A plastic water tank hangs by its neck under the sheet roof of an instrument. Design the piece that holds it there. Datum: the neck's axis at the roof's underside; x right, y back.

The neck's 42 bead has its underside level with the datum and stands up in a 43 hole in the roof. Below the bead the neck is 36 in diameter for 2, then 41. The tank's body begins 5.5 below; it is 60 in x and 72 in y, with 8 mm corners. The roof has countersunk holes for M3 screws at x ±19.5, y ±24.

Filled and handled roughly, the tank pulls 20 N. The user twists a screw cap on the neck with up to 3 N·m, and the tank must not turn with it. The tank is blown in one piece, so nothing closed can be passed over its bead or body. 2,000 a year, in a damp place.

Since the bead cannot pass through a ring, I make a fork: a plate with a 37 mm slot, open on one side, that slides in under the bead. Screwed against the roof, it traps the tank, because the bead then stands in the roof's hole and cannot slide back out.

It is 1.5 mm 5052 aluminium, which fits the 2 mm groove and needs no paint. Four M3 clinch nuts take the roof's screws.

Against twisting, two cheeks turn down beside the tank, 73 mm apart inside. The tank turns about 1.3° before its flats meet them. Their contact points are 44 mm apart, so 3 N·m gives 68 N on each cheek.

The cheeks reach 30 mm below the roof. Below the tank's rounded corners that leaves 16 mm of flat to bear on. With the force at the tip, near one end, some 34 mm of the cheek's width carries it at about 150 MPa, below yield.

The part in FreeCAD (millimetres):

```python
"""Tank bracket. A fork under the neck's bead; its cheeks keep the tank from turning with the cap"""

import FreeCAD as App
import Part
from FreeCAD import Vector

DOWN = Vector(0, 0, -1)
BOTH = (-1, 1)
T, BEND_R = 1.5, 1.5
M3_CLINCH = 4.2
TANK_SCREWS = (39, 48)
NECK_D = 36
TANK_W = 60
TANK_L = 72
TANK_PLAY = 0.5


def corners(w, h):
    return [Vector(a * w / 2, b * h / 2, 0) for a in BOTH for b in BOTH]


def flange(edge, out, toward, width, leg):
    """A bend and its straight leg. edge: the middle of the sheet's edge, on the inside of the bend."""
    axis = out.cross(toward)
    centre = edge + toward * BEND_R
    a, b = edge - axis * (width / 2), edge + axis * (width / 2)
    section = Part.Face(Part.makePolygon([a, b, b - toward * T, a - toward * T, a]))
    bend = section.revolve(centre, axis, 90)
    straight = section.rotated(centre, axis, 90).extrude(toward * leg)
    return bend.fuse(straight)


w, half = TANK_W - 4, TANK_L / 2 + TANK_PLAY - BEND_R
r = NECK_D / 2 + TANK_PLAY
outline = Part.makePolygon([
    Vector(0, r, 0),
    Vector(w / 2, r, 0),
    Vector(w / 2, half, 0),
    Vector(-w / 2, half, 0),
    Vector(-w / 2, -half, 0),
    Vector(w / 2, -half, 0),
    Vector(w / 2, -r, 0),
    Vector(0, -r, 0),
])
neck = Part.Arc(Vector(0, -r, 0), Vector(-r, 0, 0), Vector(0, r, 0)).toShape()
plate = Part.Face(Part.Wire(outline.Edges + [neck])).extrude(DOWN * T)

flanges = [flange(Vector(0, s * half, -T), Vector(0, s, 0), DOWN, w, 27) for s in BOTH]
part = plate.multiFuse(flanges).removeSplitter()
for p in corners(*TANK_SCREWS):
    part = part.cut(Part.makeCylinder(M3_CLINCH / 2, T, p, DOWN))

result = part
Part.show(result)
```
